- Top member of a quadcopter's side arm, carrying two motors; 6,000 a year.
- Datum: frame centre, x outward, y to the tail.
- Motors at (90, ±87), each pulling up 4.4 N; seats may lift 2 mm at most. Each needs M3 pairs on the diagonals, 16 and 19 mm apart, an M2 pair 12 mm apart, and 6 mm free at the shaft.
- Below it, twelve M2 threads: two in the root's block, and ten in posts 12 mm tall that tie it to a 1 mm plate of the same outline and laminate, which shares the load. Round each motor: 14 mm outward along y, and ±12.4 mm across at 8.1 mm inward. Between the motors: (76.5, 25.9), (92.8, 25.0), (70.7, −24.6), (88.6, −22.9). At the root: (26, −28.5), (26, −9.5).
- The root rests on a block from x = 23 to 28, y = −31.5 to −6.5, against the body's wall at x = 23.
- Motor leads pass down through it. Low cost comes before low mass.

Stiffness at low cost decides the sheet: 2 mm phenolic laminate, drilled and routed. It forms a T, with a crossbar 21.5 mm wide between 30 mm motor pads and a stem swept back 30° from the root.

- **Strength:** the stem is weakest at x = 50, where a window and two small holes leave 11.8 mm. Both motors there give 8.8 × 40 × 6 / (11.8 × 2²) = 45 MPa, even with no help from below. The laminate bears roughly 100. Seat lift has to be tested, on the whole arm: by itself this plate's stem, at 7,000 MPa, would bend at least 8.8 × 62³ / (3 × 7,000 × 16.7) = 6 mm.
- **Corners:** inside corners of the outline are blended at 6 mm or more, since laminate cracks from sharp ones.
- **Edges:** pads swell round their outer screws, and every post hole keeps 1.5 mm of laminate.
- **Openings:** three diamonds along each half of the crossbar pass the leads and save mass.

CAD program (build123d, mm):

```python
"""Upper arm plate."""

from math import cos, radians, sin, sqrt, tan
from build123d import *

UPPER_T = 2.0  # meant to keep a pad's lift within 2 mm at full thrust, together with the lower plate; still to be tested
WINDOW_R = 1.5
CORNER_R = 1.0
HEAD_D = 3.8
PIN_HOLE_D, M2_CLEAR, M3_CLEAR = 1.6, 2.2, 3.2
ARM_MID = 47
BODY_W = 46
MOTOR_X, MOTOR_Y = 90, 87  # 250 diagonal
PAD_D = 30
MOTOR_FOOT_D = 25.6  # of a 2204 motor: four arms, 3 high, under a bell of 27.9 that begins above the screw heads; an 1806 is 23 across
POST_EDGE = 2.6  # from a post's axis to the edge, lest the laminate chip; a pad's tip and shoulders swell to give it
TIP_POST_R = 14  # its screw head stands in the notch between two arms of the motor's foot
SIDE_POST_R = (MOTOR_FOOT_D + HEAD_D) / 2 + 0.1  # their screw heads clear the motor's foot
SIDE_POST_X = PAD_D / 2 - POST_EDGE
SIDE_POST_Y = sqrt(SIDE_POST_R**2 - SIDE_POST_X**2)
SHAFT_HOLE = 6.5
MOTOR_HOLES = ((19, -45, M3_CLEAR), (16, 45, M3_CLEAR), (12, -45, M2_CLEAR))  # pitch, angle, hole: 2204 base; 1806 base, with M2 washers on the 16 pair
BAR_W = 21.5
FRONT_SPLAY, REAR_SPLAY = 10, 5
KNEE_R = 20
ARM_BLEND = 6  # of every inside corner of the outline; the laminate would crack from a sharper rear crotch
ROOT_Y, ROOT_L = -19, 25
SWEEP, SWEEP_X = 30, 28.5
FORK_POSTS = ((1, 62, -1), (1, 61.5, 1), (0, 64.8, 1), (1, 109.6, 1))  # front or rear bar, how far from its motor, at its right (-1) or left edge seen from there
STATIONS = (21, 37, 53)  # of the cut-outs, from the motor along its bar
DIAMOND_L, DIAMOND_W = 13.6, 9.8
STEM_WINDOW_H = 10
UPPER_STEM_WINDOWS = ((42.7, 56.2),)  # from x, to x
STEM_HOLE_X, STEM_HOLE_PITCH = 50, 20
FORK_WINDOWS = (((68.7, 8.7), (69.8, 0.5), (86.2, 9.8), (86.9, 19.2)), ((72.2, -5), (75, -21), (83.1, -16.5), (84.6, 2)))
ROOT_X, ROOT_PITCH = 26, 19  # of the plates' screws; the block's own screws, lie as far apart
ROOT_TIES = tuple((ROOT_Y + way * ROOT_PITCH / 2, ARM_MID) for way in (-1, 1))  # a straight key reaches both past the fork's posts


def along(start, angle, run, aside=0.0):
    """The point that lies run from start in the direction angle, and aside to the left of that line."""
    a = radians(angle)
    return start[0] + run * cos(a) - aside * sin(a), start[1] + run * sin(a) + aside * cos(a)


def meet(p, p_angle, q, q_angle):
    """Where two lines cross, each given by a point and its direction."""
    b = radians(q_angle)
    return along(p, p_angle, ((q[0] - p[0]) * sin(b) - (q[1] - p[1]) * cos(b)) / sin(radians(q_angle - p_angle)))


def rounded(corners, radius):
    """A polygon with rounded corners: one radius, or one for each corner."""
    with BuildSketch() as shape:
        with BuildLine():
            FilletPolyline(*corners, radius=radius, close=True)
        make_face()
    face = shape.face()
    return face if face.normal_at().Z > 0 else -face


def stem_y(x):
    """The middle line of the swept stem."""
    return ROOT_Y + (x - SWEEP_X) * tan(radians(SWEEP))


BARS = (((MOTOR_X, -MOTOR_Y), 90 + FRONT_SPLAY), ((MOTOR_X, MOTOR_Y), 270 - REAR_SPLAY))  # motor, and the way from it to the knee
PADS = [pad for pad, _ in BARS]
PAD_POSTS = [(x + across, y + out * y / MOTOR_Y) for x, y in PADS for across, out in ((0, TIP_POST_R), (-SIDE_POST_X, -SIDE_POST_Y), (SIDE_POST_X, -SIDE_POST_Y))]
POSTS = [*PAD_POSTS, *[along(*BARS[bar], run, side * (BAR_W / 2 - POST_EDGE)) for bar, run, side in FORK_POSTS]]
ROOT_SCREWS = [(ROOT_X, y) for y, _ in ROOT_TIES]


def cut_outs(stations, aside=0.0):
    """Places along both bars, each turned with its bar."""
    return [Location(along(pad, way, run, aside), way) for pad, way in BARS for run in stations]


def arm_blank(stem_windows):
    """What the upper and the lower arm plate share: the T, its windows and its screw holes."""
    (front, up), (rear, down) = BARS
    front_in, front_out = along(front, up, 0, BAR_W / 2), along(front, up, 0, -BAR_W / 2)
    rear_in, rear_out = along(rear, down, 0, -BAR_W / 2), along(rear, down, 0, BAR_W / 2)
    stem_front, stem_rear = (SWEEP_X, ROOT_Y - ROOT_L / 2), (SWEEP_X, ROOT_Y + ROOT_L / 2)
    knee = meet(front_out, up, rear_out, down)
    root = BODY_W / 2  # this edge bears on the wall
    corners = [(root, stem_front[1]), stem_front, meet(stem_front, SWEEP, front_in, up), front_in, front_out, knee,
               rear_out, rear_in, meet(stem_rear, SWEEP, rear_in, down), stem_rear, (root, stem_rear[1])]
    with BuildSketch() as blank:
        add(rounded(corners, [KNEE_R if corner == knee else CORNER_R for corner in corners]))
        with Locations(*PADS):
            Circle(PAD_D / 2)
        with Locations(*PAD_POSTS):
            Circle(POST_EDGE)
        with GridLocations(0, 2 * MOTOR_Y - SIDE_POST_Y, 1, 2), Locations((MOTOR_X, 0)):
            Rectangle(PAD_D, SIDE_POST_Y)
        offset(amount=ARM_BLEND)  # out and back: rounds the inside corners
        offset(amount=-ARM_BLEND)
        for x0, x1 in stem_windows:
            add(rounded([(x, stem_y(x) + way * STEM_WINDOW_H / 2) for x, way in ((x0, -1), (x1, -1), (x1, 1), (x0, 1))], WINDOW_R), mode=Mode.SUBTRACT)
        for window in FORK_WINDOWS:
            add(rounded(window, WINDOW_R), mode=Mode.SUBTRACT)
        with Locations((STEM_HOLE_X, stem_y(STEM_HOLE_X))), GridLocations(0, STEM_HOLE_PITCH, 1, 2):
            Circle(PIN_HOLE_D / 2, mode=Mode.SUBTRACT)
        with Locations(*POSTS, *ROOT_SCREWS):
            Circle(M2_CLEAR / 2, mode=Mode.SUBTRACT)
    return blank.sketch


blank = arm_blank(UPPER_STEM_WINDOWS)
diamond = rounded([(DIAMOND_L / 2, 0), (0, DIAMOND_W / 2), (-DIAMOND_L / 2, 0), (0, -DIAMOND_W / 2)], WINDOW_R)
with BuildPart() as plate:
    with BuildSketch():
        add(blank)
        with Locations(*cut_outs(STATIONS)):
            add(diamond, mode=Mode.SUBTRACT)
    extrude(amount=UPPER_T)
    with Locations(*PADS):
        Hole(SHAFT_HOLE / 2)
        for pitch, angle, hole in MOTOR_HOLES:
            with PolarLocations(pitch / 2, 2, angle):
                Hole(hole / 2)

result = plate.part
```
